This shaft takes a belt pulley's torque into the strain wave gear that bends a robot's wrist. It must keep the belt's pull off the gear. Heights are from the wrist's centre, along the shaft:

- 18.6 to 21.1: ball bearing 3 x 6 x 2.5 mm, in the wrist block
- 32.8 to 38.3: the gear's wave generator, bore 5 H7, to be driven without play
- 39 to 43: ball bearing 5 x 10 x 4 mm, in a fixed cap
- 43 to 49.6: pulley, bore 5 mm, with an M3 set screw at 46.8; it must come off again

The wrist gives 8 N m at most through 100:1 at 70%, so the shaft sees 0.11 N m, at 2,500 rpm. The gear pushes along the shaft in either direction. Twenty shafts a year.

Strength does not size this shaft: 0.11 N m on 5 mm gives 16 × 110 / (π × 125) = 4.5 MPa of shear. The belt's pull bends it more: even 50 N, about four times what that torque needs on a pulley of 17.8 mm pitch diameter, acts 5.8 mm beyond the upper bearing's middle and gives 32 × 290 / (π × 125) = 24 MPa, still little for this steel. The bores of its neighbours size it.

It is turned from 42CrMo4, quenched and tempered, and its seats are ground. The wave generator's seat is 5.02 mm for a press fit that needs no key.

Two bearings, about 21 mm apart, carry the belt's pull, with the generator between them and the pulley outside. A 4 mm stem joins the lower bearing to the generator; its end is the shoulder for the 3 mm bearing. A collar of 6.5 mm, 0.7 mm wide, separates generator and upper bearing. The shaft thus pushes on a bearing through a shoulder in either direction. Toward the lower bearing, the generator's press fit has to pass the thrust to the shaft first.

The pulley's seat is 4.97 mm, so it slides on and off. A flat 2 mm from the axis takes the set screw and keeps its burr away from the bore.

CAD program (CadQuery, mm):

```python
"""Input shaft. From J6's pulley through its wave generator to a second bearing in the wrist block, so that the gear is spared the belt's pull"""

import cadquery as cq

SLIP = 0.03
LEAD = 0.3  # lead-in chamfers

# ball bearing MR105-2RS, 5 x 10 x 4
BALL_MR105_BORE = 5
BALL_MR105_WIDTH = 4

# ball bearing MR63-2Z, 3 x 6 x 2.5
BALL_MR63_BORE = 3
BALL_MR63_WIDTH = 2.5

# A cup-type strain wave set. z = 0 is the cup's bottom.
GEAR_J6_LENGTH = 19.5
GEAR_J6_BORE = 5  # of the wave generator, H7
WAVE_WIDTH = 5.5
WAVE_END = GEAR_J6_LENGTH - 0.7
WAVE_SEAT = GEAR_J6_BORE + 0.02  # as ground, js5: the loosest fit passes four times the motor's or brake's torque

WRIST_CUP = 19.5
CAP_AT = WRIST_CUP + GEAR_J6_LENGTH
CUP_PILOT_END = WRIST_CUP + 1.6
BELT_AT = 44.8
BELT_WIDTH = 4
PULLEY_END = BELT_AT + BELT_WIDTH + 0.8
PULLEY_AT = CAP_AT + BALL_MR105_WIDTH
PULLEY_SEAT = BALL_MR105_BORE - SLIP
PULLEY_FLAT = 2


def input_shaft_section():
    """Half the turned section, as points (r, z)."""
    stem = 4
    collar, tip = WRIST_CUP + WAVE_END, CUP_PILOT_END - BALL_MR63_WIDTH
    wave_at = collar - WAVE_WIDTH
    return [
        (0, tip),
        (BALL_MR63_BORE / 2 - LEAD, tip),
        (BALL_MR63_BORE / 2, tip + LEAD),
        (BALL_MR63_BORE / 2, CUP_PILOT_END),
        (stem / 2 - 0.2, CUP_PILOT_END),
        (stem / 2, CUP_PILOT_END + 0.2),
        (stem / 2, wave_at),
        (WAVE_SEAT / 2 - LEAD, wave_at),
        (WAVE_SEAT / 2, wave_at + LEAD),
        (WAVE_SEAT / 2, collar),
        (6.5 / 2, collar),
        (6.5 / 2, CAP_AT),
        (BALL_MR105_BORE / 2, CAP_AT),
        (BALL_MR105_BORE / 2, PULLEY_AT),
        (PULLEY_SEAT / 2, PULLEY_AT),
        (PULLEY_SEAT / 2, PULLEY_END - LEAD),
        (PULLEY_SEAT / 2 - LEAD, PULLEY_END),
        (0, PULLEY_END),
    ]


shaft = cq.Workplane("XZ").polyline(input_shaft_section()).close().revolve(360, (0, 0, 0), (0, 1, 0))

flat = (
    cq.Workplane("XY", origin=(PULLEY_FLAT + 1, 0, BELT_AT - 0.5))
    .rect(2, PULLEY_SEAT)
    .extrude(PULLEY_END - (BELT_AT - 0.5))
)

result = shaft.cut(flat)
```
